A wire feeder on a robot arm sits in a sheet case that is open on one side. Operators open it by hand to thread wire.

Datum: the case's lower front corner at the edge of its floor; x to the rear, z up, depth into the case.

- Case outside: 184 long, 169 high, its top front corner cut off from (0, 138) to (26, 169). Front, top and rear walls start 76 mm deep.
- Hinge on top: its leaf takes two M4 screws at x = 61 and 151, 62 deep.
- Latch: a snap-in unit for a 16 x 38 opening in the front, at z = 84, 30 deep.
- Wire liners, up to 8 mm thick, cross front and rear at z = 86, 66 deep, and stay put as the lid swings up.
- The 40 mm feed roll at (108, 65) must be visible when shut.
- Pane: 3 mm acrylic, 122 x 90, glued inside the lid over its window.
- Dust and spatter; 240 a year.

The lid has to close the open side and the front 76 mm of three walls, then swing clear of liners that don't move. I make it as a tray in 1.5 mm DC01, laser cut, folded and powder coated, with flanges on front, slant, top and rear. There is none at the bottom, where it shuts against the edge of the case's floor.

The flanges are 94 mm deep, so they lap the case walls by 16 mm, with a gap of 0.5. Front and rear flanges each have a slot 16 mm wide, open at the edge, through which the liners leave as the lid rises. With the lid shut, each slot alone would leave a hole of 16 x 17 mm round its liner, which lets in dust and spatter. Each flange therefore has a flap of 2 mm rubber, 32 high and 24 deep, glued inside over that hole after coating. The liner sits in a 6 mm hole in the flap, since a slit alone would gape round it, and leaves through a slit from there to the flap's edge, along the slot's middle. The hole's centre is 9 mm from that edge and 2 mm above the slot's middle. The flap ends 1 mm short of the case wall, so that it doesn't catch on it; a gap of 1 x 16 mm stays open there. The two flaps are pieces of their own, cut from sheet, and the model shows the lid without them.

A window of 102 x 70 mm shows the feed roll and the wire on both sides of it. The top flange has two 5.4 mm holes for clinch nuts, since 1.5 mm sheet is too thin for an M4 thread. The latch's opening is cut in the front flange.

The model, in CadQuery:

```python
"""Feeder lid: x to the rear, y up, z out of the case. The case's lower front corner lies at (-56, 142), and the lid's inner face on z = 0.
Depths count from FEEDER_FACE, the lid's outside, 1.75 in front of the edge of the case's floor."""

import math
import cadquery as cq

HUMP_Z = 136

FEEDER_T = 6
FEEDER_Z = HUMP_Z + FEEDER_T
FEEDER_VIEW = [(-56, FEEDER_Z), (128, FEEDER_Z), (128, 311), (-30, 311), (-56, 280)]
FEEDER_FACE = -120
LID_DEPTH = 94
WIRE_Y = -52
WIRE_Z = 228
WINDOW, LATCH_AT, LATCH_CUT = (102, 70, 6, (42, 216)), (-88, 226), (16, 38)
HINGE_AT = (50, FEEDER_FACE + LID_DEPTH, FEEDER_VIEW[2][1] + 6.5)
LID_SCREWS = [(HINGE_AT[0] + dx, HINGE_AT[1] - 30) for dx in (-45, 45)]
CLINCH_HOLE = 5.4

LID_T, LID_GAP = 1.5, 0.5
LID_VIEW = [(x + (LID_T + LID_GAP) * dx, z + (LID_T + LID_GAP) * dz) for (x, z), (dx, dz) in zip(FEEDER_VIEW, ((-1, -1.5), (1, -1.5), (1, 1), (-0.47, 1), (-1, 0.37)))]


def lid_z(y):
    """The height in the lid's frame of a depth y in the case."""
    return LID_T - (y - FEEDER_FACE)


def bend(a, side, outward, length):
    """A quarter turn down from the edge of the face, with inner radius LID_T."""
    t, c = LID_T, math.sqrt(0.5)
    return (
        cq.Workplane(cq.Plane(origin=a, xDir=outward, normal=-side))
        .moveTo(0, 0)
        .lineTo(0, t)
        .threePointArc((2 * t * c, 2 * t * c - t), (2 * t, -t))
        .lineTo(t, -t)
        .threePointArc((t * c, t * c - t), (0, 0))
        .close()
        .extrude(-length)
    )


def flange(a, outward, length, low, high):
    """The flat of a flange below its bend: x down, y along the edge."""
    t, end = LID_T, LID_DEPTH - 2 * LID_T
    origin = a + outward * t + cq.Vector(0, 0, -t)
    return (
        cq.Workplane(cq.Plane(origin=origin, xDir=(0, 0, -1), normal=outward))
        .polyline([(0, 0), (t, 0), (t, low), (end, low), (end, high), (t, high), (t, length), (0, length)])
        .close()
        .extrude(t)
    )


inset, count = 2 * LID_T, len(LID_VIEW)
outside = [cq.Vector(x, y, 0) for x, y in LID_VIEW]
sides = [(outside[(k + 1) % count] - outside[k]).normalized() for k in range(count)]
turns = [math.tan(sides[k - 1].getAngle(sides[k]) / 2) for k in range(count)]
points = [outside[k] + sides[k] * (inset * turns[k]) + cq.Vector(-sides[k].y, sides[k].x, 0) * inset for k in range(count)]

# the face and its window
window = (
    cq.Workplane("XY")
    .box(WINDOW[0], WINDOW[1], 4 * LID_T)
    .edges("|Z")
    .fillet(WINDOW[2])
    .translate((*WINDOW[3], 0))
)
lid = cq.Workplane("XY").polyline([(p.x, p.y) for p in points]).close().extrude(LID_T).cut(window)

# a flange on each side but the lowest
for k in range(1, count):
    a = points[k] + sides[k] * LID_T
    b = points[(k + 1) % count] - sides[k] * LID_T
    outward = cq.Vector(sides[k].y, -sides[k].x, 0)
    length = (b - a).Length
    # beyond its reliefs the flange closes the corners
    low = 0.2 - LID_T * (1 + turns[k])
    high = length - 0.2 + LID_T * (1 + turns[(k + 1) % count])
    lid = lid.union(bend(a, sides[k], outward, length)).union(flange(a, outward, length, low, high))

# The slots let the wire's liners out as the lid swings up.
# a rubber flap, glued on after coating, closes it round the liner
way_out = (
    cq.Workplane("YZ", origin=(0, WIRE_Z - 2, lid_z(WIRE_Y + 23)))
    .slot2D(60, 16, 90)
    .extrude(200, both=True)
)

latch = (
    cq.Workplane("XY")
    .box(10, LATCH_CUT[1], LATCH_CUT[0])
    .edges("|X")
    .fillet(1)
    .translate((LID_VIEW[0][0], LATCH_AT[1], lid_z(LATCH_AT[0])))
)

screws = (
    cq.Workplane("XZ", origin=(0, LID_VIEW[2][1] + 1, 0))
    .pushPoints([(x, lid_z(y)) for x, y in LID_SCREWS])
    .circle(CLINCH_HOLE / 2)
    .extrude(LID_T + 2)
)

result = lid.cut(way_out).cut(latch).cut(screws)
```
